Middle gear of a three-stage toy drive, turning freely on a fixed ø1 mm steel pin. It is driven at one end and drives at the other. Positions x are along the pin, from the toy's middle.

- Driven by a 9-tooth pinion, module 0.3, profile shift +0.5, at x 7.1 to 9.05, centres 4.65 mm apart.
- Drives a 25-tooth wheel, module 0.3, shift −0.5, at x 5.65 to 7.15, centres 5.25 mm apart. That wheel's ø3.1 mm hub runs on to x 8.75.
- A ø6.6 mm worm wheel on the first pin ends at x 5.15 and must stay clear, with end play taken up.
- Walls at x 5.5 and 9.45.
- Carries up to 2.4 N mm when the output is twisted by hand.
- 400,000 a year, greased once for life.

Tooth counts follow from the centres: 22 on the driven wheel and 10 on the pinion. The pinion is shifted outward against undercut and the wheel inward, to suit their partners.

The axial layout is the tight part. The pinion starts at x 5.9, 0.75 mm from the worm wheel, and still overlaps the 25-tooth wheel by 1.25 mm. The large wheel starts at 7.6, which is 0.45 mm past that wheel's side. It passes the hub with about 0.2 mm to spare.

At 2.4 N mm the pinion's teeth carry 2.4 / 1.5 = 1.6 N. Moulded acetal takes that, and it runs on the steel pin with a 1.05 mm bore and no bush.

A low boss at each end takes the thrust, with 0.2 mm play to each wall. The gate is sunk 0.4 mm below the wheel's thrust face, away from the teeth.

The model, in CadQuery:

```python
"""Second gear; its z is the position x along the pin, from the toy's middle."""

import math
import cadquery as cq

MODULE, PRESSURE, SHIFT = 0.3, 20, 0.5
THINNING = 0.03
FORMS = {"worm wheel": (0, 1, 1.2), "pinion": (SHIFT, 0.8, 1.3), "wheel": (-SHIFT, 1.1, 1.2)}  # shift, addendum, dedendum; with all play taken up the contact ratios are 1.17 and 1.07
ROOT_GAP = 0.24  # the teeth of the shifted wheels flare toward it
SECOND_WHEEL = 22
SECOND_PINION = 10
SECOND_GEAR_X = (5.9, 7.6)  # pinion, wheel; the pinion stays clear of the worm wheel's teeth with all end play taken up
TEETH_END, THRUST, WHEEL_BOSS_D, PINION_BOSS_D = 9.05, 0.2, 5, 2.1  # a low boss on each end of the compound gears keeps their teeth off the blocks
GEARS_OUTSIDE = TEETH_END + THRUST
GATE_DIMPLE, GATE_SUNK, GATE_R = 1.1, 0.4, 1.6  # each gear's gate lies in a dimple, under its thrust face
PIN_BORE = 1.05


def post(x, y, d, z0, z1, angle):
    """A drafted boss, d across at z0."""
    end = d / 2 - abs(z1 - z0) * math.tan(math.radians(angle))
    return turned([(0, z0), (d / 2, z0), (end, z1), (0, z1)]).translate((x, y, 0))


def turned(outline):
    """A solid of revolution about z from (r, z) corners."""
    return cq.Workplane("XZ").polyline(outline).close().revolve(360, (0, 0, 0), (0, 1, 0))


def teeth(count, form, z0, z1, gap_ahead=False):
    """Involute teeth from z0 to z1, with a tooth centred on +y, or a gap centred on -y."""
    angle, (shift, addendum, dedendum) = math.radians(PRESSURE), FORMS[form]
    pitch = MODULE * count / 2
    base, root, tip = pitch * math.cos(angle), pitch + (shift - dedendum) * MODULE, pitch + (shift + addendum) * MODULE
    involute = lambda r: math.tan(a := math.acos(min(base / r, 1))) - a
    half = lambda r: (math.pi / 2 + 2 * shift * math.tan(angle) - THINNING / MODULE) / count + involute(pitch) - involute(r)
    polar = lambda r, a: (r * math.cos(a), r * math.sin(a))
    step, flank = 2 * math.pi / count, (base + tip) / 2
    foot = (step - ROOT_GAP / root) / 2 if shift < 0 else half(base)
    first = math.pi / 2 + gap_ahead * (count + 1) / 2 * step
    outline = cq.Workplane("XY", origin=(0, 0, z0)).moveTo(*polar(root, first - foot))
    for k in range(count):
        middle = first + k * step
        if k:
            outline = outline.lineTo(*polar(root, middle - foot))
        outline = (
            outline.lineTo(*polar(base, middle - half(base)))
            .threePointArc(polar(flank, middle - half(flank)), polar(tip, middle - half(tip)))
            .lineTo(*polar(tip, middle + half(tip)))
            .threePointArc(polar(flank, middle + half(flank)), polar(base, middle + half(base)))
            .lineTo(*polar(root, middle + foot))
        )
    return outline.close().extrude(z1 - z0)


def gear_bore(d, z0, z1):
    return turned([(0, z0), (d / 2 + 0.15, z0), (d / 2, z0 + 0.15), (d / 2, z1), (0, z1)])


def gate_dimple(z, way):
    return post(GATE_R, 0, GATE_DIMPLE, z, z + way * GATE_SUNK, 10)


def make_second_gear():
    pinion, wheel = SECOND_GEAR_X
    return (
        teeth(SECOND_PINION, "pinion", pinion, wheel)
        .union(teeth(SECOND_WHEEL, "wheel", wheel, TEETH_END, gap_ahead=True))
        .union(post(0, 0, PINION_BOSS_D, pinion, pinion - THRUST, 10))
        .union(post(0, 0, WHEEL_BOSS_D, TEETH_END, GEARS_OUTSIDE, 10))
        .cut(gear_bore(PIN_BORE, pinion - THRUST, GEARS_OUTSIDE))
        .cut(gate_dimple(GEARS_OUTSIDE, -1))
    )


result = make_second_gear()
```
